- Shelf behind the payload bay of a survey drone; it carries the flight electronics.
- Datum: rear face of the bay's plywood rear wall, on the centre line. Distances run aft.
- That wall is 3 mm thick. It has a slot 40.2 mm wide, level with the ledges below; its height is cut to suit the shelf.
- Foam ledges carry the rear corners from 127 mm aft. Their inner edges are 48 mm from the centre, their side walls 55.1 mm. An end wall stands at 146.5 mm.
- On top: autopilot 50 x 82 mm, 60 g, centred 52 mm aft; data radio 24 x 50 mm, 25 g, and receiver 20 x 38 mm, 12 g, each 41 mm off centre and 70 mm aft.
- Below: regulator 33 x 55 mm, 57 g, centred 52 mm aft.
- Leads for the tail and the regulator pass through the shelf about 120 mm aft.
- Loads to 3 g. 600 a year.

The shelf holds 154 g, or 4.5 N at 3 g, so it can be thin. I laser-cut it from 2 mm plywood, which needs no tool and takes glue and tape.

Behind the wall it is 110 mm wide and 146 mm long, and fits between the side walls with 0.1 mm on each side. A 40 mm tongue fills the wall's slot and fixes the front edge. The rear corners overlap the ledges by 7 mm.

An 88 x 32 mm window, centred 122 mm aft, lets the leads through with room for their plugs. It leaves 11 mm of wood at each side. There the rear reaction of 2.0 N acts 21 mm away: 42 N·mm on 22 x 2² / 6 = 14.7 mm³, or 2.9 MPa. Two 18 x 30 mm openings flank the autopilot, 4 mm clear of its case. All window corners have a 6 mm radius.

The part in FreeCAD (millimetres):

```python
"""Avionics tray.

y runs forward, and the rear face of the bay's wall is at y = BAY_REAR - PLY = -258. z = 0 is the tray's underside.
"""

import FreeCAD as App
import Part
from FreeCAD import Vector

SIDES = (1, -1)
PLY = 3
TRAY_PLY = 2
BAY_REAR = -255
TRAY_X = 55
TRAY_REAR = -404
TRAY_HOLE_Y = -380


def cut_out(u0, u1, v0, v1, radius=0):
    """A rectangle, as thick as the tray, to be taken from it or added to it."""
    box = Part.makeBox(abs(u1 - u0), abs(v1 - v0), TRAY_PLY, Vector(min(u0, u1), min(v0, v1), 0))
    if radius:
        upright = [e for e in box.Edges if e.BoundBox.ZLength > TRAY_PLY / 2]
        box = box.makeFillet(radius, upright)
    return box


tray = cut_out(-TRAY_X, TRAY_X, TRAY_REAR, BAY_REAR - PLY)
tray = tray.fuse(cut_out(-20, 20, BAY_REAR - PLY - 1, BAY_REAR)).removeSplitter()
tray = tray.cut(cut_out(-44, 44, TRAY_HOLE_Y - 16, TRAY_HOLE_Y + 16, 6))
for k in SIDES:
    tray = tray.cut(cut_out(k * 29, k * 47, BAY_REAR - 42, BAY_REAR - 12, 6))

result = tray
Part.show(result)
```
